The rotor of a hand-cranked drum pump carries two sliding vanes and ends in the shaft that the crank drives. Heights are from the middle of the drum, along the axis.

- Chamber 65 mm long; the drum passes a saddle of 84.74 mm diameter.
- Bearings: 48 mm bore in front and 18 mm behind, each 7 mm deep.
- Lip seal for a 24 mm shaft, between heights 40 and 47.
- Crank hub from 53 to 84: bore 21.9 mm at the top, widening 0.6° a side downward, with a flat 9.05 mm from the axis. A set screw with a 5.5 mm tip meets the flat at 68.5.
- Vanes 39 mm long, 8 mm thick and 64.75 mm wide, narrowing to 43.5 mm over the inner 6.5 mm; a 6.5 mm spring joins them across the axis.
- 9 Nm from the crank.
- Acids and alkalis to 50 °C. Hollows must be closed, except where they open into the vanes' slot; closures may be welded in.
- 5,000 a year.

Solid, this drum would be far too thick to mould, so it is PP cored from both ends, with walls near 2.7 mm and two ribs across each half-moon pocket. Ledges at the rear take 3 mm welded lids. The shaft has a 14 mm core for a welded plug; the stub's core stays open to the vane slot.

Drum, journals and seal track are turned after moulding. The drum is 84.5 mm across and 64.9 mm long, which gives 0.12 mm at the saddle and 0.1 mm of end play. The journals are 0.06 mm under their bores.

The vane slot is 8.1 mm wide and runs out through both faces. Near the axis it is shorter, so that the roots of shaft and stub join the two halves. The vanes' narrow inner ends pass between them.

The shaft's end follows the hub's taper. Its flat lies 9 mm from the axis and leaves 2 mm of wall: 9,000 / (2 × 245 × 2) = 9 MPa in shear. The set screw's 8 mm indent leaves only about 1 mm, which the plug backs.

The model, in CadQuery:

```python
"""Rotor."""

from math import radians, tan
import cadquery as cq

DRAFT = 0.6
SLOPE = tan(radians(DRAFT))
FIT, END_PLAY = 0.06, 0.1  # clearances between machined faces: on a journal's diameter, and along the chamber
WIDTH = 65
SEAT_D, REAR_SEAT_D, SEAT_H = 48, 18, 7
ROTOR_D, ROTOR_W, ROTOR_WALL = 84.5, WIDTH - END_PLAY, 2.7
JOURNAL_D, STUB_D, JOURNAL_Z = SEAT_D - FIT, REAR_SEAT_D - FIT, WIDTH / 2 + SEAT_H - 0.3
LID_T, LID_LEDGE, POCKET_RIB_X, POCKET_RIB_T = 3, 0.9, 20, 3.2
SHAFT_D, SHAFT_LEAD = 24, 3  # the seal's track, and the cone that leads its lip onto it
SHAFT_END_D, SHAFT_TOP = 21.8, 84
SHAFT_FLAT = 9
SHAFT_CORE, STUB_CORE, CORE_FLOOR, CORE_WEB = 14, 12, 30, 3.5
INDENT_D, INDENT_R = 8, 8  # the set screw's seat in the flat
VANE_T = 8
TONGUE_W = 43.5
SLOT_W, BRIDGE_R = VANE_T + 0.1, 9.5
HUB_H = 31
ARM_Z = SHAFT_TOP - HUB_H / 2


def section(*points, plane="XZ"):
    return cq.Workplane(plane).polyline(points).close()


def rotor_outline():
    """(radius, z) from the rear stub's end to the shaft's end."""
    stub, drum, face, journal, shaft, end, step = STUB_D / 2, ROTOR_D / 2, ROTOR_W / 2, JOURNAL_D / 2, SHAFT_D / 2, SHAFT_END_D / 2, SHAFT_TOP - HUB_H
    return [(stub - 0.5, -JOURNAL_Z), (stub, 0.5 - JOURNAL_Z), (stub, -face), (drum, -face), (drum, face), (journal, face), (journal, JOURNAL_Z - 0.5),
            (journal - 0.5, JOURNAL_Z), (shaft, JOURNAL_Z), (shaft, step - SHAFT_LEAD), (end + HUB_H * SLOPE, step), (end, SHAFT_TOP - 0.5), (end - 0.5, SHAFT_TOP)]


def vane_slot(width, length=ROTOR_D / 2):
    """Runs out through both faces, and is shorter between the roots of shaft and stub."""
    inner = cq.Workplane("YZ").slot2D(TONGUE_W + 0.5 + width, width, 90).extrude(BRIDGE_R)
    outer = cq.Workplane("YZ", origin=(BRIDGE_R, 0, 0)).slot2D(ROTOR_W + width, width, 90).extrude(length)
    return inner.union(outer)


def pocket_plan(wall):
    """The half moon on the +y side of the slots."""
    return (
        cq.Sketch()
        .circle(ROTOR_D / 2 - wall)
        .circle(REAR_SEAT_D / 2 + wall / 3, mode="s")
        .push([(0, SLOT_W / 2 + wall + ROTOR_D / 2)])
        .rect(ROTOR_D, ROTOR_D, mode="i")
        .reset()
        .vertices()
        .fillet(1.2 + ROTOR_WALL - wall)
    )


def make_rotor_lid(stock=0):
    """Lies on a ledge, flush with the rotor's rear face at z = 0. Two of them close the drum."""
    plan = pocket_plan(ROTOR_WALL - LID_LEDGE)
    return cq.Workplane("XY", origin=(0, 0, LID_T)).placeSketch(plan).extrude(-(LID_T + stock), taper=-DRAFT)


def rotor_pocket():
    """Cored from the rear, with two ribs across it, and on into the front journal."""
    plan, mouth, inner = pocket_plan(ROTOR_WALL), LID_T - ROTOR_W / 2, JOURNAL_D / 2 - ROTOR_WALL
    floor, deepest = ROTOR_W / 2 - ROTOR_WALL, JOURNAL_Z - ROTOR_WALL
    pocket = cq.Workplane("XY", origin=(0, 0, mouth)).placeSketch(plan).extrude(deepest - mouth, taper=DRAFT)
    shoulder = section(
        (inner, floor), (ROTOR_D, floor), (ROTOR_D, JOURNAL_Z), (inner - (JOURNAL_Z - floor) * SLOPE, JOURNAL_Z)
    ).revolve(360, (0, 0, 0), (0, 1, 0))
    ribs = (
        cq.Workplane("XY", origin=(0, 0, JOURNAL_Z))
        .rarray(2 * POCKET_RIB_X, 1, 2, 1)
        .rect(POCKET_RIB_T, ROTOR_D)
        .extrude(-2 * JOURNAL_Z, taper=DRAFT)
    )
    return pocket.cut(shoulder).cut(ribs)


def indent(length=SHAFT_D):
    return cq.Workplane("XZ", origin=(0, -INDENT_R, ARM_Z)).circle(INDENT_D / 2).extrude(length)


outline = rotor_outline()

core, stub, roof, step = SHAFT_CORE / 2, STUB_CORE / 2, CORE_FLOOR - CORE_WEB, SHAFT_TOP - HUB_H
half = [rotor_pocket(), make_rotor_lid(1).translate((0, 0, -ROTOR_W / 2)), vane_slot(SLOT_W)]
cuts = [indent(), *half, *(cut.rotate((0, 0, 0), (0, 0, 1), 180) for cut in half)]
rotor = section(
    (0, roof), (stub - (JOURNAL_Z + roof) * SLOPE, roof), (stub, -JOURNAL_Z), *outline,
    (core, SHAFT_TOP), (core - (SHAFT_TOP - CORE_FLOOR) * SLOPE, CORE_FLOOR), (0, CORE_FLOOR)
).revolve(360, (0, 0, 0), (0, 1, 0))
flat = section((-SHAFT_FLAT, SHAFT_TOP), (-SHAFT_FLAT - HUB_H * SLOPE, step), (-SHAFT_D, step), (-SHAFT_D, SHAFT_TOP), plane="YZ")
rotor = rotor.cut(flat.extrude(SHAFT_D, both=True))
for cut in cuts:
    rotor = rotor.cut(cut)

result = rotor
```
